- Power and stop key on the roof of a drone. A thumb presses it, and it must not fall out or rattle onto its switch in flight.
- Datum: outer roof face, on the hole's axis; depths count down.
- Roof: 2 thick, hole 12 across. Below it is a round guide 15.5 across and 3 long.
- Switch on the same axis: plunger 3.5 across, its top 5.7 deep, 0.25 of travel at 2.6 N. The switch body's top is 6.5 deep.
- A coil spring stands on the switch body and lifts the key: 5 outside, 4.2 inside, 7.7 free length, 0.73 N/mm.
- At rest the key is flush with the roof and clear of the plunger.
- It is fitted from inside, before the switch.
- Dry outdoor use; 2,000 a year.

Vibration must not work the switch, so the key rests 0.45 mm above the plunger and the spring keeps it there. Total travel is 0.45 + 0.25 = 0.7 mm.

The cap is 11.5 mm across, with 0.25 mm of gap each side in the hole. A 15 mm flange, 1.2 thick, bears on the roof's inner face from below. It overlaps the hole by 1.5 mm all round, so the key can't come out. The spring holds the flange flat against the roof at rest. The guide keeps the key centred, but not upright: pressed at its rim, it tips by about 5° on the flange's far edge. The post's tip then moves 0.3 mm sideways, and still meets the 3.5 mm plunger.

Inside, the cap is hollow with a 1.4 mm top. The spring presses there at a fitted length of 6.5 - 1.4 = 5.1 mm, which gives 1.9 N. A central post about 2 mm thick passes through the coil and meets the plunger. At full travel the thumb feels 2.4 + 2.6 = 5 N.

PC-ABS suits a small moulding. All faces open up or down from the flange, so two plain mould plates do, with the gate on the flange's hidden edge.

The model, in CadQuery:

```python
"""Button. Heights count up, and the roof's outer face is z = 37."""

import cadquery as cq

WALL = 2
TOP = 37
CEILING = TOP - WALL
ROOT_R = 0.6
FITTING_FLANGE_D = 15
FITTING_FLANGE_T = 1.2
BUTTON_D = 11.5
BUTTON_WALL = 1.4
BUTTON_GAP = 0.45
SWITCH_H = 4.3
SWITCH_Z = 27


def make_button():
    under, plunger = CEILING - FITTING_FLANGE_T, SWITCH_Z + SWITCH_H + BUTTON_GAP
    hollow = BUTTON_D / 2 - BUTTON_WALL
    section = [
        (0, TOP),
        (BUTTON_D / 2 - 0.05, TOP),
        (BUTTON_D / 2, CEILING),
        (FITTING_FLANGE_D / 2 - 0.03, CEILING),
        (FITTING_FLANGE_D / 2, under),
        (hollow, under),
        (hollow - 0.05, TOP - BUTTON_WALL),
        (1.05, TOP - BUTTON_WALL),
        (0.95, plunger),
        (0, plunger),
    ]
    return (
        cq.Workplane("XZ")
        .polyline(section)
        .close()
        .revolve(360, (0, 0, 0), (0, 1, 0))
        .edges("%CIRCLE")
        .filter(lambda e: abs(e.Center().z - (TOP - BUTTON_WALL)) < 0.01)
        .fillet(ROOT_R)
        .faces(">Z")
        .edges("%CIRCLE")
        .fillet(0.6)
    )


result = make_button()
```
